- A fixed tube that leads cables up through a robot's swing joint and keeps the joint's grease away from them.
- Datum: the floor of its seat in the base, height 0.
- Base: bore 100 mm, 20 mm deep, holding the tube fast. The cables come up through a hole of 84 mm in its floor.
- From height 107 to 167 a gear sleeve of 108 mm bore spins round it at up to 700 rpm.
- Turret: a 100 x 120 x 12 shaft seal, its lip at height 204, turns about the tube at 115°/s. Above it comes a hole of 104 mm, ending at height 219. The turret is lowered over the standing tube.
- Inside: a loose plastic liner, 85 mm outside, with a collar of 92 x 5.8 mm at its lower end, which must be trapped but free to turn.
- Grease outside, cables inside. 600 a year.

The seal fixes the outside at 100 mm, and the liner asks for 86 mm inside. That leaves a 7 mm wall and 4 mm of air to the spinning sleeve.

I turn it from C45 tube. The lip moves at only 0.1 m/s, so the running surface needs no hardening.

The lowest 20 mm are 0.09 mm oversize and are pressed into the base with retaining compound. A recess of 93 x 6 mm in that end holds the liner's collar against the seat's floor, with 0.2 mm of play so that it can turn.

The seal comes down over the upper end, so that end has a cone 7 mm long that takes 7 mm off the diameter and opens the lip without cutting it. At 222 mm long the tube ends 3 mm above the turret, and the lip runs 11 mm below the start of the cone.

The part in CadQuery (millimetres):

```python
"""Swing tube."""

import cadquery as cq

PRESS = 0.09

J1_FACE = 186
TUBE1_D, TUBE1_SEAT = 100, 166
DOME_TOP = 385


def seal_lead_in(d, end):
    """The cone that opens the lip of a shaft seal: 7 off the diameter from 100 mm up, 4.5 below that."""
    drop, length = (3.5, 7) if d >= 100 else (2.25, 5)
    return [(d / 2, end - length), (d / 2 - drop, end)]


def tube_profile(d, bore, length, seat, recess=None):
    """A cable tube: its first end is pressed into its link, and a lip seal runs on the other. recess: diameter and depth, in the first end."""
    r, tight = d / 2, (d + PRESS) / 2
    mouth = [(bore / 2, recess[1]), (recess[0] / 2, recess[1]), (recess[0] / 2, 0)] if recess else [(bore / 2, 1), (bore / 2 + 1, 0)]
    return [(tight - 1, 0), (tight, 1), (tight, seat), (r, seat + 1), *seal_lead_in(d, length), (bore / 2 + 1, length), (bore / 2, length - 1), *mouth]


TUBE1_BORE, TUBE1_L, TUBE1_RECESS = 86, DOME_TOP + 3 - TUBE1_SEAT, (93, 6)
TUBE1_PROFILE = tube_profile(TUBE1_D, TUBE1_BORE, TUBE1_L, J1_FACE - TUBE1_SEAT, TUBE1_RECESS)

tube = cq.Workplane("XZ").polyline(TUBE1_PROFILE).close().revolve(360, (0, 0), (0, 1))

result = tube
```
